- Needed: 20,000 a year, one for each filter fan.
- Seals the fan's plastic flange against the outer face of a painted cabinet wall, against dust and splashes (IP54).
- Sits in a groove 4 mm wide and 1.5 mm deep. The groove's centre line runs 156 mm from the middle on all four sides and steps in to 147.5 mm at the corners, round the screw holes, with 4 mm bends.
- Clips hold the flange 2.1 mm from a 1.5 mm sheet and 1.1 mm from a 2.5 mm sheet.
- A fitter presses the flange home by hand, so the seal must stay soft.
- It stays squeezed for years, in rooms up to 40 °C.

The gap changes by 1 mm with the sheet, so the bead has to be tall compared with that. I make it stand 3.6 mm out of the groove, 5.1 mm in all. The squeeze is then 1.5 to 2.5 mm, or 29 to 49%. A bead standing only 2.5 mm proud would have 0.4 mm of squeeze left in the thinnest sheet.

Soft polyurethane foam with a skin gives about 15 kPa at a quarter squeeze. Over roughly 1,250 mm of bead, 4 mm wide, that is at most 75 N. In 2.5 mm sheet I expect about twice that, so latching by hand has to be tested. The crown is half an ellipse, so contact starts on a narrow line and widens as it is pressed.

It is moulded as one closed ring, so there is no butt joint to leak. The foot narrows slightly to drop into its drafted groove, where it is glued.

The part in CadQuery (millimetres):

```python
"""Gasket."""

import math

import cadquery as cq

PANEL_Z = -48  # the face toward the cabinet
GASKET_AT, GASKET_W, GASKET_H, GASKET_BEND = 156, 4, 3.6, 4
GROOVE_DEPTH = 1.5


def gasket_path(z):
    """The bead's centre line, which steps inboard of the corner holes."""
    step = GASKET_AT - 2 * GASKET_BEND - 0.5
    outline = (
        cq.Sketch()
        .rect(2 * GASKET_AT, 2 * step)
        .rect(2 * step, 2 * GASKET_AT)
        .clean()
        .vertices()
        .fillet(GASKET_BEND)
        .reset()
    )
    return outline.faces().val().outerWire().translate(cq.Vector(0, 0, z))


half_w = GASKET_W / 2
groove_half_w = half_w - GROOVE_DEPTH / math.tan(math.radians(85))

gasket = (
    cq.Workplane("XZ")
    .moveTo(GASKET_AT + half_w, PANEL_Z)
    .ellipseArc(half_w, GASKET_H, 0, 90)
    .ellipseArc(half_w, GASKET_H, 90, 180)
    .lineTo(GASKET_AT - groove_half_w, PANEL_Z - GROOVE_DEPTH)
    .lineTo(GASKET_AT + groove_half_w, PANEL_Z - GROOVE_DEPTH)
    .close()
    .sweep(gasket_path(PANEL_Z))
)

result = gasket
```
